Between two blade rows of a turbomolecular pump's rotor, fixed vanes must turn the gas back toward the next row; the rotor is assembled and balanced beforehand and isn't taken apart, so each vane ring goes in from the sides as two halves. Measured from the ring below, on which the half rests outside radius 91 mm, the rotor rows leave free the space from -1 to +7 mm; the half is centred in a bore of 192.2 mm diameter and clamped by a ledge at 6 mm. The rotor's blades reach from radius 62 to 90 mm, lean at 30 degrees and run at 36,000 rpm in high vacuum; 180 halves are needed a year.

The clamping ledge sets the height at 6 mm, which leaves 1 mm to the rotor on each side. The outer rim, from radius 91 to 96 mm, is what gets clamped. An inner ring from 54 to 62 mm ties the vanes together, and its 8 mm width makes a long, narrow gap against gas leaking back.

The vanes lean at 30 degrees, against the rotor's blades, and are 1 mm thick. Seen from above each covers 11.4 mm. With 28 in the full ring, 14 in each half, their pitch at radius 62 mm is 13.9 mm, so a slot of about 2.5 mm stays open and a 2.38 mm cutter can pass. With 30 vanes it would shrink to 1.6 mm.

Nothing here spins, so 6061-T6 is strong enough. At 180 a year, milling half rings from plate from both sides avoids a stamping die.

CAD program (build123d, mm):

```python
"""Middle stator half."""

import math
from collections import namedtuple
from build123d import *

RIGHT = (1, 0, 0)
Stage = namedtuple("Stage", "name high angle thick root blades vanes")  # blades: of the rotor; vanes: of the stator
MIDDLE = Stage("Middle", 6, 30, 1.0, 62, 30, 28)
ROTOR_R = 90
BLADE_GAP = 1
BLADE_EDGE = 0.3
STATOR_RIM_R = 96
STATOR_HUB_W = 8  # the inner ring of a stator row, which runs as a gap seal between two discs


def outline(points, plane=Plane.XZ):
    """A closed sketch through the points; a third number rounds that corner."""
    with BuildSketch(plane) as sketch:
        with BuildLine():
            Polyline(*[p[:2] for p in points], close=True)
        make_face()
        for u, v, radius in [p for p in points if len(p) == 3]:
            fillet(sketch.vertices().sort_by_distance((u, v, 0))[0], radius)
    return sketch.sketch


def turn(points, mode=Mode.ADD, arc=360):
    """Revolves a profile of (radius, z) about z."""
    revolve(outline(points), Axis.Z, arc, mode=mode)


def blade_widths(stage):
    """Seen from above: from a blade's middle to its edge, and to where its upper face begins to fall."""
    slope = math.tan(math.radians(stage.angle))
    lean, half = stage.high / 2 / slope, stage.thick / math.sin(math.radians(stage.angle)) / 2
    return lean + half - BLADE_EDGE / slope, lean - half


def blade_row(stage, z, hand, tip, count, arc=360):
    """Flat blades from the stage's root outward; hand 1 leads with the upper edge when it turns anticlockwise."""
    top, (edge, crest) = stage.high / 2, blade_widths(stage)
    upper = [(edge, top - BLADE_EDGE), (edge, top), (crest, top)]
    section = outline([(hand * side * y, z + top + side * high) for side in (1, -1) for y, high in upper], Plane.YZ.offset(stage.root - 1))
    blade = extrude(section, tip - stage.root + 1, dir=RIGHT, mode=Mode.PRIVATE)
    with Locations(*[Rot(Z=arc * (k + 0.5) / count) for k in range(count)]):
        add(blade)


stage = MIDDLE

with BuildPart() as half:
    for inner, outer in ((stage.root - STATOR_HUB_W, stage.root), (ROTOR_R + BLADE_GAP, STATOR_RIM_R)):
        turn([(inner, 0), (outer, 0), (outer, stage.high), (inner, stage.high)], arc=180)
    blade_row(stage, 0, -1, ROTOR_R + 2, stage.vanes // 2, arc=180)

result = half.part
```
